A guard panel hangs on a cart's push handle by two split clamps. The user loosens them, slides or tilts the panel, and tightens them again. You design the removable half.

The handle is a round steel tube, 25 mm in diameter, powder coated. Count from its axis. The fixed half, on the panel's side, is 20 mm wide along the tube and ends 0.5 mm short of the axis. It has two M5 threads, 21 mm above and below the axis, for screws 30 mm long.

A push of 100 N on the panel's top edge tries to turn the panel round the tube; each clamp's share is 11 N m. It must hold by friction, and the coating must not be cut. Ten a year.

Friction sets the screw force. With 2 kN in each M5 screw, one clamp holds about 0.15 × 4,000 × 0.025 = 15 N m, against the 11 N m asked.

The cap is milled from aluminium, 20 mm wide like its partner and 60 mm high. Its 25 mm hollow fits the tube all round, so the pressure is spread over the coating. The cap starts 0.5 mm from the axis. With the other half that leaves a 1 mm slit, so the screws pull on the tube and not on metal.

It is 20 mm deep from the axis, which leaves 7.5 mm behind the hollow. That is the weakest section: the screw force bends it with about 30 N m, or 160 MPa, which 6061-T6 bears. Much harder tightening would not be safe.

The screw heads lie on the flat outer face, in easy reach of a key, and the corners are rounded to 2 mm.

Without holes the cap could not be screwed on. Two 5.5 mm holes let the M5 screws pass from the outer face through to the slit, 21 mm above and below the axis and in the middle of the 20 mm width. The 30 mm screws then reach 9.5 mm into the fixed half.

CAD program (build123d, mm):

```python
"""Clamp cap."""

import math
from collections import defaultdict, namedtuple
from build123d import *

PUSH_D = 25
CLAMP_T = 20
CLAMP_H = 60
CLAMP_CAP = 20
CLAMP_GAP = 1
CLAMP_BOLT = 21  # from the tube's axis to each screw
Metric = namedtuple("Metric", "pitch clear sink cap button key")
METRIC = {2.5: Metric(0.45, 2.9, 5, 4.5, 4.7, 2), 3: Metric(0.5, 3.4, 6, 5.5, 5.7, 2.5), 4: Metric(0.7, 4.5, 8, 7, 7.6, 3),
          5: Metric(0.8, 5.5, 10, 8.5, 9.5, 4), 6: Metric(1, 6.6, 11, 10, 10.5, 5)}
Drilling = namedtuple("Drilling", "kind at way d depth pilot")  # in the piece's coordinates
HOLES = defaultdict(dict)


def drill(piece):
    """Cuts the piece's hole series into the part being built."""
    cutters = []
    for h in HOLES[piece].values():
        mouth = Plane(h.at, z_dir=h.way)
        cutters.append(Solid.make_cylinder(h.d / 2, h.depth, mouth))
        if h.pilot:
            cutters.append(Solid.make_cylinder((h.d - (METRIC[h.d].pitch if h.kind == "tap" else 0.1)) / 2, h.pilot, mouth))
    add(cutters, mode=Mode.SUBTRACT)


piece = "Clamp cap"
reach = CLAMP_CAP
for z in (-CLAMP_BOLT, CLAMP_BOLT):  # ways for the M5 screws, from the outer face through to the slit
    HOLES[piece][z] = Drilling("clear", (reach + 0.5, 0, z), (-1, 0, 0), METRIC[5].clear, reach + 1, 0)

slit = math.copysign(CLAMP_GAP / 2, reach)
with BuildPart() as part:
    with BuildSketch(Plane.XZ):
        with Locations(((slit + reach) / 2, 0)):
            RectangleRounded(abs(reach - slit), CLAMP_H, 2)
        Circle(PUSH_D / 2, mode=Mode.SUBTRACT)
    extrude(amount=CLAMP_T / 2, both=True)
    drill(piece)

result = part.part
```
